An optical encoder at the back of a motor reads a glass disc; this part fixes the disc to the shaft. Distances are from the rear bearing's inner ring, away from the motor.

- Shaft stub: 5.98 mm across, ending at 6.2 mm, with an M3 thread. An M3 x 8 pan head screw holds the part.
- It must also clamp the bearing's inner ring, 10 mm bore and 15.1 outside, without touching the outer ring.
- Glass disc: 34 across, 10 bore, 1 thick, its near face at 5.45 mm. It is glued, and centred on its track before the glue sets.
- The detector sits 0.35 mm from the disc, so the disc must run flat. Its board stays outside R10.
- Before the screw is tightened, a tube spanner that fits a 13 mm hole turns the part to the magnet poles.
- Length at most 10 mm.
- 4500 rpm, 20,000 a year.

With 0.35 mm to the detector, the disc's wobble decides how this part is made. Bore, bearing face and disc seat are turned in one chucking. Brass C360 cuts fast and cleanly for that.

The body is 13 mm across, so it bears on the inner ring and stays inside its 15.1 mm edge. The bore leaves a 1.5 mm end wall under the screw head, and 0.75 mm free beyond the stub's end. The screw therefore pulls the hub against the bearing and never against the stub.

A flange 17 mm across and 1.4 mm thick backs the glass and stays clear of the detector board. The disc's spigot is 9.9 mm in a 10 mm bore, which leaves 0.05 mm all round for centring. Two flats, 8 mm apart and 1.6 mm long, take the spanner; they end before the disc's seat begins. The overall length is 8.45 mm.

The model, in FreeCAD:

```python
"""Disc hub. z = 0 lies under the screw's head; the other end clamps the rear bearing's inner ring."""

import FreeCAD as App
import Part
from FreeCAD import Vector

COVER_H = 31.7
GASKET_GAP = 0.8
BRACKET_PLATE = 3.5
FRAME_Z = COVER_H + GASKET_GAP + BRACKET_PLATE
LEAD_IN = 0.3
CLEAR = {2: 2.2, 2.5: 2.9, 3: 3.4}  # clearance holes
REAR_BEARING = (10, 26, 8, 15.1)  # 6000
REAR_PROUD = 0.2  # the bearing stands out of its housing by this much, on the motor's side
REAR_BEARING_TOP = FRAME_Z + REAR_PROUD
REAR_BEARING_Z = REAR_BEARING_TOP - REAR_BEARING[2]
STUB_D = 6
DISC_BORE = 10
DISC_T = 1
DISC_Z = 21.75
HUB_D, HUB_FLANGE_D, HUB_FLANGE_T, HUB_SPIGOT_L, HUB_END = 13, 17, 1.4, 3, 1.5
HUB_FLATS, HUB_FLAT_L = 8, 1.6  # for the tube spanner that sets the disc to the poles
HUB_Z = DISC_Z + DISC_T - HUB_SPIGOT_L
HUB_L = REAR_BEARING_Z - HUB_Z


def half_section(points):
    """A profile of (radius, height) points, to be revolved about z."""
    corners = [Vector(0, r, z) for r, z in points]
    return Part.Face(Part.makePolygon(corners + corners[:1]))


HUB_SPIGOT_D = DISC_BORE - 0.1  # the disc is centred on its track before the glue sets

spigot, body, bore, back = HUB_SPIGOT_D / 2, HUB_D / 2, STUB_D / 2, HUB_SPIGOT_L + HUB_FLANGE_T
hub = half_section([(CLEAR[3] / 2, 0), (spigot - LEAD_IN, 0), (spigot, LEAD_IN), (spigot, HUB_SPIGOT_L), (HUB_FLANGE_D / 2, HUB_SPIGOT_L),
                    (HUB_FLANGE_D / 2, back), (body, back), (body, HUB_L - LEAD_IN), (body - LEAD_IN, HUB_L), (bore + LEAD_IN, HUB_L),
                    (bore, HUB_L - LEAD_IN), (bore, HUB_END), (CLEAR[3] / 2, HUB_END)]).revolve(Vector(0, 0, 0), Vector(0, 0, 1), 360)
flat_depth = body - HUB_FLATS / 2
for y in (HUB_FLATS / 2, -body):
    hub = hub.cut(Part.makeBox(HUB_D, flat_depth, HUB_FLAT_L, Vector(-body, y, 0)))

result = hub
Part.show(result)
```
